This wheel takes the slow side-to-side motion of a ball launcher from its feed shaft, at a third of that shaft's speed. Heights are from the chassis top, on which a bush flange, Ø12, ends at z 1.

Requirements:
- Mesh with a nylon pinion of 14 teeth, module 1, 20°, profile shift +0.3, at 28 mm centres; its teeth run from z 1.7 to 6.5. Clear the larger teeth above them on the same shaft, of 13 mm radius from z 6.5 and 23.2 mm from z 13.
- Sit without play on a Ø8 steel shaft, whose flat lies 3 mm from its axis from z 1.1 to 12.
- Pass 0.3 N m, where a clutch behind it slips, at up to 28 rpm.
- Stay clear of another wheel of 25 mm radius, which turns between z 7 and 12 with its axis 32.7 mm away.
- Run for years without grease, as one of 3,000 a year.

Three to one on a 14-tooth pinion gives 42 teeth, with the profile shifted by −0.3 to keep the 28 mm centres. Acetal runs dry against the nylon pinion. At 0.3 N m the teeth carry 0.3 / 0.021 = 14 N over 4.3 mm of common face, about 10 MPa.

The neighbouring wheel decides the shape. Its rim comes within 7.7 mm of this axis, so everything above z 7 must be slim. The toothed rim therefore ends at z 6, which also leaves 0.5 mm under the larger teeth on the feed shaft, and only a Ø12 hub goes on up to z 12, with 1.7 mm to spare.

The hub gives the fit its length. The D bore is 0.14 mm tight over its lower 7 mm and tapers open above, to 0.06 mm tight at its mouth, so the mould's pin pulls out easily and the shaft starts with a lighter press. A recess leaves a 2 mm web between hub and rim, for even cooling and round teeth.

CAD program (CadQuery, mm):

```python
"""Swing gear."""

import math
import cadquery as cq


def polar(radius, angle, about=(0, 0)):
    return about[0] + radius * math.cos(math.radians(angle)), about[1] + radius * math.sin(math.radians(angle))


def bearing(a, b):
    """The direction from a to b, in degrees."""
    return math.degrees(math.atan2(b[1] - a[1], b[0] - a[0]))


WALL = 2
GEAR_TIGHT = 0.14
PIN_DRAFT, LAND = 0.6, 7  # core pins taper; in acetal and nylon a bore may be straight over a short land
STIR_STAGE = (1, 24, 48)
SWING_STAGE = (1, 14, 42)
SHIFT, BACKLASH = 0.3, 0.16  # profile shift of the small pinions; backlash in modules


def centres(stage):
    return stage[0] * (stage[1] + stage[2]) / 2


STIRRER = (-61, 0)
CRANK = polar(centres(STIR_STAGE), 130, STIRRER)
SWING_CRANK = polar(centres(SWING_STAGE), 10, CRANK)
SEAT = 1.1  # the shafts' shoulders run on the bush flanges
SWING_LEVEL = (SEAT, 6)
STIR_LEVEL = (7, 12)
SHAFT_D = 8
SHAFT_FLAT = 3
GEAR_HUB = 12
SWING_THROW = 10.3
SLOT_DISC = (18, 40)
LINK_LONG = 75.75
LINK_SPAN = math.dist(SWING_CRANK, SLOT_DISC)
LINK_WAY = bearing(SWING_CRANK, SLOT_DISC)
SWING_CRANK_TURN = LINK_WAY + math.degrees(math.acos((LINK_SPAN**2 + SWING_THROW**2 - LINK_LONG**2) / (2 * LINK_SPAN * SWING_THROW)))


def peg(d, z0, z1, draft=0.6):
    """A drafted boss: d across at z0, narrowing toward z1."""
    radii = d / 2, d / 2 - abs(z1 - z0) * math.tan(math.radians(draft))
    low, high = radii if z1 > z0 else radii[::-1]
    return cq.Workplane(obj=cq.Solid.makeCone(low, high, abs(z1 - z0), cq.Vector(0, 0, min(z0, z1))))


def d_section(d, flat, z):
    """A circle with a flat toward +x."""
    half = math.sqrt((d / 2) ** 2 - flat**2)
    return cq.Workplane("XY", origin=(0, 0, z)).moveTo(flat, -half).threePointArc((-d / 2, 0), (flat, half)).close()


def d_taper(d, flat, small, large):
    """A drafted D: it has its size at the height small, and grows toward large."""
    more = abs(large - small) * math.tan(math.radians(PIN_DRAFT))
    sections = [d_section(d, flat, small).val(), d_section(d + 2 * more, flat + more, large).val()]
    return cq.Workplane(obj=cq.Solid.makeLoft(sections, True))


def teeth(stage, z, phase=0.0):
    """Involute outline of a stage's wheel, 20 degrees, with a tooth at the angle phase."""
    module, count = stage[0], stage[2]
    shift = -SHIFT * (stage[1] < 17)
    pitch, pressure = module * count / 2, math.radians(20)
    base, tip, root = pitch * math.cos(pressure), pitch + module * (1 + shift), pitch - module * (1.25 - shift)

    def half(radius):
        angle = math.acos(min(base / radius, 1))
        thick = module * (math.pi / 2 + 2 * shift * math.tan(pressure) - BACKLASH / 2)
        return math.degrees(thick / pitch / 2 + math.tan(pressure) - pressure - math.tan(angle) + angle)

    radii = (base, 0.58 * base + 0.42 * tip, tip)
    outline = cq.Workplane("XY", origin=(0, 0, z)).moveTo(*polar(root, phase - half(base)))
    for k in range(count):
        at = phase + 360 * k / count
        up, down = ([polar(r, at + side * half(r)) for r in radii] for side in (-1, 1))
        outline = (
            outline.lineTo(*up[0])
            .threePointArc(up[1], up[2])
            .lineTo(*down[2])
            .threePointArc(down[1], down[0])
            .lineTo(*polar(root, at + half(base)))
        )
        if k < count - 1:
            outline = outline.lineTo(*polar(root, at + 360 / count - half(base)))
    return outline.close()


def meshing(angle, count, other, way):
    """The angle of a tooth of the gear that lies toward way from one with a tooth at angle."""
    return way + 180 + 180 / other - (angle - way) * count / other


CRANK_TURN = 180  # as assembled, the feed shaft's flat and a tooth of its pinion point this way, in degrees


def shaft_bore(z0, z1):
    """Tight over a land at the bottom; above it the taper eases the press, but stays tight."""
    d, flat = SHAFT_D - GEAR_TIGHT, SHAFT_FLAT - GEAR_TIGHT / 2
    return d_section(d, flat, z0).extrude(LAND), d_taper(d, flat, z0 + LAND, z1)


def driven_wheel(stage, level, phase):
    land, taper = shaft_bore(level[0], STIR_LEVEL[1])
    return (
        teeth(stage, level[0], phase)
        .extrude(level[1] - level[0])
        .cut(peg(stage[2] - 7.5, level[1], level[0] + WALL, 2))
        .union(peg(GEAR_HUB, STIR_LEVEL[1], level[0] + 1, -0.6))
        .cut(land)
        .cut(taper)
    )


def make_swing_gear():
    return driven_wheel(SWING_STAGE, SWING_LEVEL, meshing(CRANK_TURN, SWING_STAGE[1], SWING_STAGE[2], bearing(CRANK, SWING_CRANK)) - SWING_CRANK_TURN)


result = make_swing_gear()
```
